Inside a microscope camera adapter, a glass doublet of 12.3 g lies against a shoulder in an aluminium cell. Something has to keep it there from the open side without straining it or shading it.

Requirements, with heights measured from the cell's open end:

- The cell offers an internal thread M29 × 0.5, from height 0 to 5.
- The glass is Ø28. The face to be held is convex, R64, with its vertex at height 3.53, toward the open end.
- Light needs a clear opening of at least Ø26.
- Nothing may stand out of the cell's open end.
- It is tightened lightly from the open end and must not work loose.
- It must hold the glass through a 50 g shock, about 6 N.
- It must reflect little stray light, at 5 to 40 °C.
- 2,000 are needed a year.

Between the M29 thread and the light there is little room. A bore of Ø26.5 leaves a wall of 1.25 mm, thread included. I turn the ring from 6061-T6 tube, which expands with the cell, and anodise it black against reflections.

A flat face on a convex lens touches at the ring's inner rim. That rim gets a 0.2 mm chamfer, so the glass rests on a blunt corner at Ø26.9. Thread and lens face are cut in one chucking; a face out of square would press on one side only.

At Ø26.9 the glass stands at height 4.95. A ring 4 mm long therefore ends 0.95 mm inside the cell and has almost seven turns of thread, ample for 6 N. Threadlocker keeps it from working loose. The outer edges have 0.3 mm chamfers to start the fine thread. Two notches, 1.5 wide and 0.8 deep, take a flat spanner on the open side.

The model, in FreeCAD:

```python
"""Retaining ring. Spanner notches on z = 0, 0.95 mm inside the cell's open end; the upper face's inner rim bears on the convex glass."""

import math
import FreeCAD as App
import Part
from FreeCAD import Vector

EDGE = 0.3
FINE_EDGE = 0.2
APERTURE = 26.5
RING_D = 29
RING_H = 4
NOTCH_W = 1.5
NOTCH_DEPTH = 0.8


def rims(piece, *places):
    """The round edges at these (diameter, z)."""
    circles = [e for e in piece.Edges if isinstance(e.Curve, Part.Circle)]
    return [e for e in circles if any(math.dist((2 * e.Curve.Radius, e.Curve.Center.z), place) < 0.01 for place in places)]


ring = Part.makeCylinder(RING_D / 2, RING_H).cut(Part.makeCylinder(APERTURE / 2, RING_H))
ring = ring.makeChamfer(EDGE, rims(ring, (RING_D, 0), (RING_D, RING_H)))
ring = ring.makeChamfer(FINE_EDGE, rims(ring, (APERTURE, RING_H)))
notches = Part.makeBox(2 * RING_D, NOTCH_W, NOTCH_DEPTH, Vector(-RING_D, -NOTCH_W / 2, 0))
ring = ring.cut(notches)

result = ring
Part.show(result)
```
